A small gearmotor drives each finger of a prosthetic hand through this spindle, which moves a nut. Datum: the spindle's face on its thrust bearing; lengths forwards, away from the motor; mm.

- Motor shaft: 3 in diameter with a flat. It comes from behind and ends at −1.5.
- Thrust bearing: bore 4, from 0 to 4. It takes the pull of the grip.
- A fixed plug at −4.55 takes the push the other way.
- The bore round the spindle behind the bearing is 9 in diameter. A 2.4 hole for a key opens into it at −2.5.
- The nut has an M4 × 0.7 thread and works between 6.7 and 26.1.
- The front bush has a 3.08 bore, from 26.5 to 29.
- 800 rpm, 70 mNm peak; 195 N forwards in grip, 960 N backwards in an overload.
- The nut must not drive it back.
- Yearly need: 600.

Everything here lies on one axis, so the spindle is turned in one piece from 303 stainless, which cuts cleanly and needs no plating.

The hub is 8 mm in diameter and 4.5 mm long. It spreads thrust over the bearing in front and the plug behind, where 0.05 mm of play remains. Its reamed 3 mm bore takes the motor shaft, and a radial hole for an M2 set screw lies 2.5 mm behind the datum, under the key hole.

In front come a 3.98 mm seat for the bearing, a relief groove, the M4 thread from 5.7 to 26.2, and a 3 mm journal for the bush. The groove lets the threading tool run out. It is the thinnest loaded section and sees 960 / 7.1 = 136 MPa in an overload.

The thread's lead angle is 3.6°. With greased friction near 0.12, which corresponds to 6.8°, it locks itself.

CAD program (build123d, mm):

```python
"""Lead screw."""

import math
from build123d import *

CUT = Mode.SUBTRACT
PIVOT_D = 3
LEAD_IN = 0.3
FRONT_WALL = 10.8
THRUST_Y = 35.8
THRUST = (4, 9, 4)
LEAD_D, LEAD_HUB_D, LEAD_HUB_L, LEAD_RELIEF = 4, 8, 4.5, (3, 1.5)
LEAD_L = THRUST_Y + THRUST[2] - FRONT_WALL
LEAD_TIP_L, LEAD_BORE_L = 2.8, 3.2
SHAFT_D = 3
SHAFT_PLAY = 0.02
HUB_SET_SCREW = 2  # from the lead screw's rear face


def upright(y=0):
    """Sketch plane for (x, z); it extrudes towards -y."""
    return Plane.XZ.offset(-y)


def polar(length, angle, start=(0, 0)):
    return start[0] + length * math.cos(math.radians(angle)), start[1] + length * math.sin(math.radians(angle))


def heading(a, b):
    return math.degrees(math.atan2(b[1] - a[1], b[0] - a[0]))


def closed(plane, runs):
    """A face through sharp points and three-point arcs, joined by lines."""
    edges = []
    for run, following in zip(runs, runs[1:] + runs[:1]):
        if len(run) == 3:
            edges.append(Edge.make_three_point_arc(*run))
        if math.dist(run[-1], following[0]) > 1e-6:
            edges.append(Edge.make_line(run[-1], following[0]))
    face = Face(Wire(edges))
    return plane * (face if face.normal_at().Z > 0 else -face)


def outline(plane, corners):
    """A polygon of (u, v) or (u, v, fillet radius)."""
    runs = []
    for before, corner, after in zip(corners[-1:] + corners[:-1], corners, corners[1:] + corners[:1]):
        if len(corner) == 2 or not corner[2]:
            runs.append([corner[:2]])
            continue
        back, radius = heading(corner, before), corner[2]
        half = ((heading(corner, after) - back + 180) % 360 - 180) / 2
        leg, sag = radius / math.tan(math.radians(abs(half))), radius / math.sin(math.radians(abs(half))) - radius
        runs.append([polar(leg, back, corner), polar(sag, back + half, corner), polar(leg, back + 2 * half, corner)])
    return closed(plane, runs)


def discs(plane, d, *centres):
    return [plane * Pos(*centre) * Face(Wire.make_circle(d / 2)) for centre in centres or [(0, 0)]]


def half_section(points):
    """(radius, z) outline of a turned piece."""
    return outline(Plane.XZ, points)


def shaft_bore(z, depth):
    """Half section of the reamed bore for a motor shaft or pivot, from its drill point out to the face at z; depth has the bore's sense."""
    way, r = math.copysign(1, depth), SHAFT_D / 2
    return [(0, z + depth + 1.4 * way), (r - 0.05, z + depth + 0.55 * way), (r - 0.05, z + depth), (r, z + depth), (r, z + 0.2 * way), (r + 0.2, z)]


hub, seat, tip, relief = LEAD_HUB_D / 2, (LEAD_D - SHAFT_PLAY) / 2, PIVOT_D / 2, LEAD_RELIEF[0] / 2
seat_end, thread_end = THRUST[2] + 0.2, LEAD_L - LEAD_TIP_L
with BuildPart() as screw:
    revolve(half_section([*shaft_bore(-LEAD_HUB_L, LEAD_BORE_L), (hub - LEAD_IN, -LEAD_HUB_L), (hub, LEAD_IN - LEAD_HUB_L), (hub, 0), (seat, 0), (seat, seat_end), (relief, seat_end),
                          (relief, seat_end + LEAD_RELIEF[1]), (LEAD_D / 2, seat_end + LEAD_RELIEF[1]), (LEAD_D / 2, thread_end - 0.5), (tip, thread_end), (tip, LEAD_L - LEAD_IN),
                          (tip - LEAD_IN, LEAD_L), (0, LEAD_L)]), Axis.Z)
    extrude(discs(upright(), 2, (0, HUB_SET_SCREW - LEAD_HUB_L)), -hub, mode=CUT)

result = screw.part
```
